- Supports and seals the hand-cranked input shaft of a tilting table's gear housing.
- Housing: cast iron boss with a flat 56 mm face, which is the datum, and a 30 mm bore. The bush goes on with sealant, which closes the joint between the two. Inwards is negative.
- Shaft: ground steel, 14.97 mm, turned by hand.
- Two thrust ball bearings, 15 × 28 × 9 mm, bear on the bush. The inner one lies from −47 to −38 mm, the outer from +3 to +12 mm. The shaft centres both.
- Handwheel: its 44 mm hub turns in a plane 13.1 mm outside the datum.
- Seal: O-ring, 15 × 2 mm. Its slight drag is wanted, as it keeps the crank from creeping.
- Thrust: up to 1.9 kN in either direction.
- Fluid grease inside; coolant and iron chips outside.
- It must come out from the front, so that the shaft can follow.
- Yearly need: 300.

The bush guides the shaft, takes thrust at both ends and holds the seal. Cast iron runs well on a slow greased journal, so the bush needs no liner. It is turned, then blackened.

Its 29.98 mm body reaches 38 mm into the housing, and the inner bearing pushes on its end. A 12 mm thick flange holds the outer bearing in a pocket 9 mm deep. The pocket is 28.5 mm wide, so the bearing can centre on the shaft.

The O-ring lies in an open step at the pocket's floor, 18.5 mm across and 3.2 mm wide. It drops in from the front and the bearing closes it in. The step squeezes the 2 mm cord by about 0.24 mm.

The outer bearing lies outside this seal. The housing's grease does not reach it, while coolant and fine chips can, through the 1.1 mm gap behind the handwheel's hub. So its pocket is packed full of water-resistant grease when it is fitted, which lubricates the balls and leaves coolant and chips little room. Coolant slowly washes this grease out, so it is renewed once a year, and whenever the handwheel is off.

Three M5 screws on a 42 mm circle carry the outward thrust, 1.9 / 3 = 0.63 kN each. Their heads are sunk 1 mm below the face, because the handwheel's hub turns only 1.1 mm in front of the flange.

The model, in build123d:

```python
"""Input bush. It lies between two thrust bearings. The O-ring under the outer one seals the shaft and keeps the crank from creeping."""

from math import cos, radians, sin
from typing import NamedTuple
from build123d import *

SNUG = 0.02
PITCH = {3: 0.5, 4: 0.7, 5: 0.8, 6: 1, 8: 1.25, 10: 1.5, 12: 1.75, 20: 1, 38: 1.5}
CORD, SQUEEZE, GLAND_W = 2, 0.25, 3.2  # O-rings
GLAND = 2 * (CORD - SQUEEZE)


class Bearing(NamedTuple):
    """A thrust ball bearing, ISO 104. It centres on its shaft, and floats in its seat."""
    bore: float
    d: float
    height: float
    washer: float = 3

    @property
    def seat(self): return self.d + 0.5


INPUT_BEARING = Bearing(15, 28, 9)
BUSH_D = 30
BUSH_L = 38
BUSH_FLANGE = (56, 12)


def polar(r, angle):
    return r * cos(radians(angle)), r * sin(radians(angle))


def circle(r, count, start=0):
    return [polar(r, start + 360 * k / count) for k in range(count)]


def on(place, points):
    return [place * Pos(*point) for point in points]


def level(z, down=False):
    """The plane at height z, looking up or down."""
    return Pos(0, 0, z) * Rot(180 * down, 0, 0)


BUSH_SCREWS = circle(21, 3, 90)


class Holes(NamedTuple):
    """Like holes. The z of each place points out of the metal."""
    places: list
    d: float
    depth: float
    kind: str = "drill"  # or tap, ream, bore
    counterbore: tuple = None
    countersink: float = None

    @property
    def core(self):
        """Diameter and depth of the hole under a thread."""
        return round(self.d - PITCH[self.d], 1), self.depth + 3 * PITCH[self.d]

    @property
    def seats(self):
        """Where the screws' heads bear."""
        return [place * Pos(0, 0, -self.counterbore[1] if self.counterbore else 0) for place in self.places]


BUSH_HOLES = {"screws": Holes(on(level(BUSH_FLANGE[1]), BUSH_SCREWS), 5.5, BUSH_FLANGE[1] + 1, counterbore=(10, 6))}


def outline(points, plane=Plane.XY):
    """A face through (u, v) or (u, v, corner radius)."""
    with BuildSketch(plane) as sketch:
        with BuildLine():
            Polyline([p[:2] for p in points], close=True)
        make_face()
        for u, v, *radius in points:
            if radius and radius[0]:
                fillet(sketch.vertices().sort_by_distance((u, v))[0], radius[0])
    return sketch.sketch


def half_section(points):
    """Half section of a turned piece, through (diameter, z), (diameter, z, chamfer) or (diameter, z, 0, radius)."""
    with BuildSketch(Plane.XZ) as sketch:
        add(Plane.XZ.to_local_coords(outline([(d / 2, z, *rest[1:]) for d, z, *rest in points], Plane.XZ)))
        for d, z, *rest in points:
            if rest and rest[0]:
                chamfer(sketch.vertices().sort_by_distance((d / 2, z))[0], rest[0])
    return sketch.sketch


def turn(points):
    revolve(half_section(points), Axis.Z)


def drill(table):
    for holes in table.values():
        steps = [(holes.d, holes.depth), holes.counterbore, holes.core if holes.kind == "tap" else None]
        with Locations(*[place * Pos(0, 0, 1) for place in holes.places]):
            for d, depth in filter(None, steps):
                Cylinder(d / 2, depth + 1, align=(Align.CENTER, Align.CENTER, Align.MAX), mode=Mode.SUBTRACT)
        if holes.countersink:
            with Locations(*holes.places):
                CounterSinkHole(holes.d / 2, holes.countersink / 2, holes.depth, 90)


BUSH_FLOOR = BUSH_FLANGE[1] - INPUT_BEARING.height  # of the outer bearing's pocket, which is packed with water-resistant grease

bore = INPUT_BEARING.bore
with BuildPart() as bush:
    turn([(bore, -BUSH_L), (BUSH_D - SNUG, -BUSH_L, 0.5), (BUSH_D - SNUG, 0), (BUSH_FLANGE[0], 0), (*BUSH_FLANGE, 1), (INPUT_BEARING.seat, BUSH_FLANGE[1]),
          (INPUT_BEARING.seat, BUSH_FLOOR), (bore + GLAND, BUSH_FLOOR, 0.5), (bore + GLAND, BUSH_FLOOR - GLAND_W), (bore, BUSH_FLOOR - GLAND_W)])
    drill(BUSH_HOLES)

result = bush.part
```
